Technicians reach the running gear of a small vehicle through an opening low in its front wall. The opening needs a removable cover.

- The opening is 352 × 115 mm with corners of radius 2 mm, in a painted wall 1.5 mm thick.
- A steel frame, 4 mm thick, is welded behind the wall. It shows as a band 16 mm wide all round inside the opening. It can be tapped anywhere in that band.
- The cover must lie flush with the wall, come off with one hand tool, and not rattle or gape when kicked.
- The opening may be up to 0.5 mm out of size after welding and painting.
- Annual quantity: 100.

A flush cover on a frame that lies directly behind the wall has to be as thick as the wall, so it is a flat 1.5 mm steel blank, laser cut and powder coated. It needs no folds, because the frame supports its whole rim.

It measures 350 × 113 mm. The 1 mm gap all round takes up the opening's error and the paint.

Six 4.5 mm holes for M4 screws lie 49.5 mm above and below the middle, at the centre of the frame's band. They are 146 mm apart along the cover. With screws at the corners only, each long edge would be free for 292 mm, and thin sheet could lift there when kicked.

CAD program (FreeCAD, mm):

```python
"""Service cover."""

import FreeCAD as App
import Part
from FreeCAD import Vector


def grid(xs, ys):
    return [(x, y) for y in ys for x in xs]


def both(v):
    return (-v, v)


CLEAR = {3: 3.4, 4: 4.5, 5: 5.5, 6: 6.6, 8: 9}
SKIN = 1.5
SERVICE = (352, 115)
COVER_GAP = 1
SERVICE_SCREWS = grid((-146, 0, 146), both(49.5))


def make_plate(w, h, t, r=2, points=(), d=0):
    """A flat rectangle about the origin, with holes."""
    plate = Part.makeBox(w, h, t, Vector(-w / 2, -h / 2, 0))
    corners = [e for e in plate.Edges if e.BoundBox.ZLength > t / 2]
    plate = plate.makeFillet(r, corners)
    for x, y in points:
        plate = plate.cut(Part.makeCylinder(d / 2, t + 2, Vector(x, y, -1)))
    return plate


result = make_plate(SERVICE[0] - 2 * COVER_GAP, SERVICE[1] - 2 * COVER_GAP, SKIN, 1.5, SERVICE_SCREWS, CLEAR[4])
Part.show(result)
```
